In a crawler's camera carrier, this part holds the roll shaft's rear bearing, the roll motor and a slip ring. Datum: the roll axis at the carrier's inner floor; x sideways, y up, z aft.

- Cavity: x = ±41, y = -40 to 17, corner radius 8.5 mm.
- Floor: dowels of 3 mm at (±32.5, -16); M3 studs at (±32.5, -32.5) and (±32.5, 9.5).
- Bearing 15 x 24 x 5 mm, z = 0 to 5, loaded with 80 N.
- Motor axis at x = 23.5; pilot 6 mm; two M2 threads 6 mm above and below it. Its pinion, 10 mm across, and the large gear run up to z = -0.5. The pinion's nose runs in a bush in the carrier, and the roll shaft's front bearing sits in the carrier too.
- Slip ring: flange face at z = 10, two M2 screws 9 mm above and below the axis; its rotor passes through.
- Gear centres must hold after refitting. 200 a year.

Bearing and motor set the gears' centre distance at this end, so both belong in one piece, bored in one set-up. At the other end the carrier sets it, with the front bearing and the pinion's bush. This piece is a 3.5 mm plate milled from 6061, 80 x 55 mm, with 1 mm free to the cavity all round.

Two dowels bring it back to the same place, in line with that bearing and bush. One has a reamed hole; the other has a slot 0.6 mm longer than wide, so the dowels' spacing need not match exactly.

The plate is thinner than the bearing, so a boss of 30 mm rises to z = 10. It leaves 3 mm of wall round the 24 mm seat, and its back takes the slip ring. A 10 mm hole lets the rotor through.

The motor's screws go in from the gear side, before the pinion is fitted. Their heads reach 0.9 mm in behind its teeth, which run only 0.5 mm from the plate. The heads are therefore sunk 2.1 mm, which leaves 1.4 mm of plate under them. That is enough for a motor this small.

CAD program (CadQuery, mm):

```python
"""Roll bridge. Lies on two dowels and carries the rear roll bearing, the motor and the slip ring"""

from math import cos, radians, sin
import cadquery as cq

CLEARANCE = {1.6: 1.8, 2: 2.4, 2.5: 2.9, 3: 3.4, 4: 4.5, 5: 5.5, 6: 6.6, 8: 9}
SLIP = 0.02
DOWEL_SLOT = 0.6  # the slot for the second dowel of a pair is so much longer than wide
SEAT = 0.01  # off the seat of a bearing that has a shoulder on one side only
BEARINGS = {"6002": (15, 32, 9), "6901": (12, 24, 6), "608": (8, 22, 7), "6800": (10, 19, 5), "6700": (10, 15, 4), "6802": (15, 24, 5), "6902": (15, 28, 7), "6804": (20, 32, 7)}  # ISO 15
BAY_R = 8.5
CARRIER_W = 100
CARRIER_Z = (-49, 26)
CARRIER_WALL = 9
ROLL_BORE = 8
ROLL_MODULE = 0.5
ROLL_TEETH = (18, 76)
ROLL_MOTOR = dict(d=16, length=48, gearhead=15, pilot=(6, 1), shaft=(3, 12, 2.5), screws=(2, 12, 2, 5))
STACK_Y = 32.5
STACK_Z = (-32.5, 9.5)
BRIDGE_T = 3.5
BRIDGE_BOSS = (30, 10)
BRIDGE_GAP = 1
BRIDGE_DOWEL_Z = -16
MOTOR_SINK = 2.1
SLIP_PCD = 18


def polar(r, angle):
    return r * cos(radians(angle)), r * sin(radians(angle))


def bolt_circle(pcd, count=4):
    """Four holes stand at the diagonals, two on the Y axis."""
    return [polar(pcd / 2, (k + 0.5) * 360 / count) for k in range(count)]


STACKS = [(s * STACK_Y, z) for s in (-1, 1) for z in STACK_Z]
BRIDGE_DOWELS = [(s * STACK_Y, BRIDGE_DOWEL_Z) for s in (-1, 1)]
ROLL_CENTRES = ROLL_MODULE * sum(ROLL_TEETH) / 2
ROLL_MOTOR_SCREWS = [(ROLL_CENTRES + u, v) for u, v in bolt_circle(*ROLL_MOTOR["screws"][1:3])]

(boss, high), (_, seat, width) = BRIDGE_BOSS, BEARINGS["6802"]
inset = CARRIER_WALL + BRIDGE_GAP
dowel = 3 + SLIP

# plate and boss
bridge = (
    cq.Workplane("XY")
    .moveTo(0, sum(CARRIER_Z) / 2)
    .rect(CARRIER_W - 2 * inset, CARRIER_Z[1] - CARRIER_Z[0] - 2 * inset)
    .extrude(BRIDGE_T)
    .edges("|Z")
    .fillet(BAY_R - BRIDGE_GAP)
    .moveTo(0, 0)
    .circle(boss / 2)
    .extrude(high)
)

# For two dowels in a row along X: a reamed hole sets the place, and a slot the angle
bridge = (
    bridge.moveTo(0, 0).circle((seat - SEAT) / 2).cutBlind(width)
    .pushPoints(BRIDGE_DOWELS[:1]).circle(dowel / 2).cutBlind(BRIDGE_T)
    .pushPoints(BRIDGE_DOWELS[1:]).slot2D(dowel + DOWEL_SLOT, dowel).cutBlind(BRIDGE_T)
)

# lead-in chamfers of the bearing seat and the dowel holes
bridge = (
    bridge.faces("<Z")
    .edges(cq.selectors.BoxSelector((-35, -20, -1), (35, 13, 1)))
    .chamfer(0.3)
)

# bearing shoulder, roll bore, slip ring, stacks and motor
bridge = (
    bridge.moveTo(0, 0).circle((seat - 5) / 2).cutBlind(width + 0.5)
    .moveTo(0, 0).circle((ROLL_BORE + 2) / 2).cutBlind(high)
    .pushPoints(bolt_circle(SLIP_PCD, 2)).circle(2 / 2).cutBlind(high)
    .pushPoints(STACKS).circle(CLEARANCE[3] / 2).cutBlind(BRIDGE_T)
    .moveTo(ROLL_CENTRES, 0).circle(ROLL_MOTOR["pilot"][0] / 2).cutBlind(BRIDGE_T)
    .pushPoints(ROLL_MOTOR_SCREWS).circle(CLEARANCE[2] / 2).cutBlind(BRIDGE_T)
    .pushPoints(ROLL_MOTOR_SCREWS).circle(4.2 / 2).cutBlind(MOTOR_SINK)
)

result = bridge
```
